Testers open a live 600 V switch by pulling its knives with one finger, at up to 40 N, and need a grip that also keeps the finger off the metal. Measured from the knife's pivot, with x along the closed knife and y toward the tester, the 2 mm copper knife has its back at y = 5, its live end at x = 37.5 and a tang for the grip from x = 30 to 39, up to y = 20, with a 3.1 mm hole at (34, 14). The fixed contact fills x = 29 to 39 up to y = 5.9, walls beside the knife stand 16.8 mm apart, and when the knife is open at 90 degrees a steel cover lies across its path at x = 48.5; yearly need is 36,000.

The grip is injection moulded straight onto the tang, in flame-retardant glass-filled nylon. Plastic flows through the 3.1 mm hole and locks it there, so it needs no screw or glue near live metal.

About 3 mm covers each side of the tang, which makes the handle 8 mm thick. Its underside is at y = 6.5, just clear of the fixed contact.

A finger hook reaches to x = 47.5 and so stays 1 mm behind the closed cover. It stands out 4.5 mm and is 3.5 mm thick: 40 N at its tip gives 40 x 4.5/(8 x 3.5²/6) = 11 MPa, which is low for this nylon.

Two guards keep the pulling finger away. One hangs down 3 mm beyond the live end and passes the fixed contact with 1.5 mm to spare; the other lies over the knife's back from x = 16. They do not enclose the open knife, which can still be live: its sides are bare, and its end reaches down to y = -11, or -17 on three knives in nine, past the first guard's tip at y = -8. Testers must keep their other fingers off it. The mould parts on the knife's middle plane, with 1 degree of draft both ways.

The model, in build123d:

```python
"""Handle."""

from build123d import *

T = 1.5
DRAFT = 1
WALL = 3
POST_V = 17
POLE_W = 10
KNIFE_T = 2
PEG_D = 4
PEG_H = 1
TOE = 11
BLADE = 37.5  # from the pivot; open, its live end stays 10 behind the handle, which holds the cover off
RIVET_HOLE = 3.1
PEG = (POLE_W + PEG_D) / 2  # the peg meets the post's edge, shut and open
UP = (Align.CENTER, Align.CENTER, Align.MIN)
CUT = Mode.SUBTRACT


def pin(places, d, low, high, mode=CUT):
    with Locations([(x, y, low) for x, y in places]):
        Cylinder(d / 2, high - low, align=UP, mode=mode)


def half_shear(places, d, h, t=T):
    """Discs pushed up part way through the sheet: knockouts and pegs."""
    pin(places, d, t, t + h, Mode.ADD)
    pin(places, d, 0, h)


def make_knife(toe=TOE, lobe=0):
    reach = 2 * POST_V
    with BuildPart() as knife:
        with BuildSketch() as outline:
            Polygon((0, -5), (reach - 7, -5), (reach - 7, -toe), (BLADE, -toe), (BLADE, 8), (reach + 5, 10),
                    (reach + 5, 20), (reach - 4, 20), (reach - 4, 5), (0, 5), align=None)  # bar, toe and tang
            fillet(outline.vertices().filter_by(lambda v: v.X > 0), 0.9)
            Circle(5)
            SlotCenterPoint((PEG / 2, -PEG / 2), (0, 0), 8)
            if lobe:
                with BuildLine():
                    CenterArc((0, 0), lobe, 90, 90)
                    Polyline((-lobe, 0), (0, 0), (0, lobe))
                make_face()
        extrude(amount=KNIFE_T)
        pin([(0, 0), (reach, 14)], RIVET_HOLE, 0, KNIFE_T)  # pivot, and the key for the handle
        half_shear([(PEG, -PEG)], PEG_D, PEG_H, KNIFE_T)
    return knife.part


with BuildPart() as handle:
    with BuildSketch(Plane.XY.offset(KNIFE_T / 2)) as outline:
        with Locations((2 * POST_V, 0)):
            Polygon((-18, 6.5), (6.5, 6.5), (6.5, -8), (9, -8), (9, 19.5), (13.5, 19.5), (13.5, 23), (-7, 23), (-7, 9.5), (-18, 9.5),
                    align=None)  # a finger hook, and guards over the blade's end and its back
        fillet(outline.vertices(), 1)
    extrude(amount=KNIFE_T / 2 + WALL, both=True, taper=DRAFT)
    add(make_knife(), mode=CUT)

result = handle.part
```
